Beside a turning robot column, something must carry the tool's hose up and over in an arc. It bolts flat against an upright pad, 216 mm wide and 45 mm high, with four M10 threads in a level row, 20 mm above its lower edge; the third is in the middle of its width. Call the third one the origin: the others are at x = −80, −40 and 40 mm. Three hose clamps need M8 threads at (6, 362), (530, 201) and (716, 114), y being up. A junction block needs M6 at (480, 100) and (530, 100), and a guard M8 at (−55, 66) and (−62, 336). The hose is also strapped down near (456, 286). Allow for a tug of 200 N in any direction on the hose, whose middle lies 58 mm outward from each clamp's thread and 10 mm in front of the face that the clamp sits on. The clamps are 86 mm across and reach behind that face, so it must end within 15 mm of each thread on the hose's side. People reach in here to change hoses. We need 400 a year.

Everything mounts in one plane, so a single flat plate can do it, with no welding or bending. It is laser-cut from 12.7 mm S355, tapped in a jig and powder coated.

The thickness comes from the threads: 12.7 mm gives an M8 screw 1.6 diameters, so no nuts are needed behind the plate.

The outline follows the hose. A broad root on the pad narrows to an arm under the middle clamp, and a slim finger reaches the last one. The finger is some 25 mm high, and is bent most at x = 600, where it has 26. There a 200 N tug on the hose, some 150 mm further out, bends it with 30 N m, or 43 MPa across the plate. The arm is stressed more: at x = 215, where it is 52 mm high, the same tug acts 533 mm further out and bends it with 107 N m, or 76 MPa. S355 yields at 355 MPa, so both hold. A three-sided window takes weight out of the root, where the plate is far wider than it needs to be.

Corners are rounded to 8 mm and the cut edges broken by 0.5 mm, for hands and hoses.

The model, in CadQuery:

```python
"""Hose frame. x is the brief's; y counts from 404 mm below the brief's origin, and z from the plate's back, which lies on the pad."""

import math
import cadquery as cq

EDGE_BREAK = 0.5
CLEAR = {3: 3.4, 4: 4.5, 5: 5.5, 6: 6.6, 8: 9, 10: 11, 12: 13.5, 16: 17.5, 24: 25}
PAD_Z = 384
CLAMP_REACH = 22
HOSE_D = 72
FRAME_T = 12.7
FRAME_OUTLINE = [(-110, PAD_Z), (60, PAD_Z), (62, 440), (215, 578), (430, 578), (446, 470), (600, 470), (740, 500), (733, 523), (699, 546), (680, 512), (600, 496),
                 (580, 540), (484, 540), (484, 570), (552, 586), (550, 612), (490, 630), (440, 657), (300, 630), (200, 630), (50, 756), (0, 782), (-105, 782)]
FRAME_WINDOW = [(-10, 450), (150, 610), (-10, 745)]
HOSE_CLAMPS = [(20, 822, -14), (548, 660, -18), (748, 566, -34)]  # the hose's middle and its slope
MAST_POSTS = [(-55, 470), (-62, 740)]
JUNCTION_AT = (505, 504)


def hose_lug(x, y, slope):
    reach = HOSE_D / 2 + CLAMP_REACH
    angle = math.radians(slope)
    return x + reach * math.sin(angle), y - reach * math.cos(angle)


FRAME_POINTS = [(x, PAD_Z + 20) for x in (-80, -40, 0, 40)]
HOSE_LUGS = [hose_lug(x, y, slope) for x, y, slope in HOSE_CLAMPS]
JUNCTION_POINTS = [(JUNCTION_AT[0] + x, JUNCTION_AT[1]) for x in (-25, 25)]

frame = (
    cq.Workplane("XY")
    .polyline(FRAME_OUTLINE).close()
    .polyline(FRAME_WINDOW).close()
    .extrude(FRAME_T)
    .edges("|Z").fillet(8)
    .faces("<Z or >Z").edges().chamfer(EDGE_BREAK)
)

result = (
    frame.faces(">Z").workplane(origin=(0, 0, FRAME_T))
    .pushPoints(FRAME_POINTS).hole(CLEAR[10])
    .pushPoints(HOSE_LUGS + MAST_POSTS).hole(8)  # Clamp and mast screws
    .pushPoints(JUNCTION_POINTS).hole(6)  # Junction screws
)
```
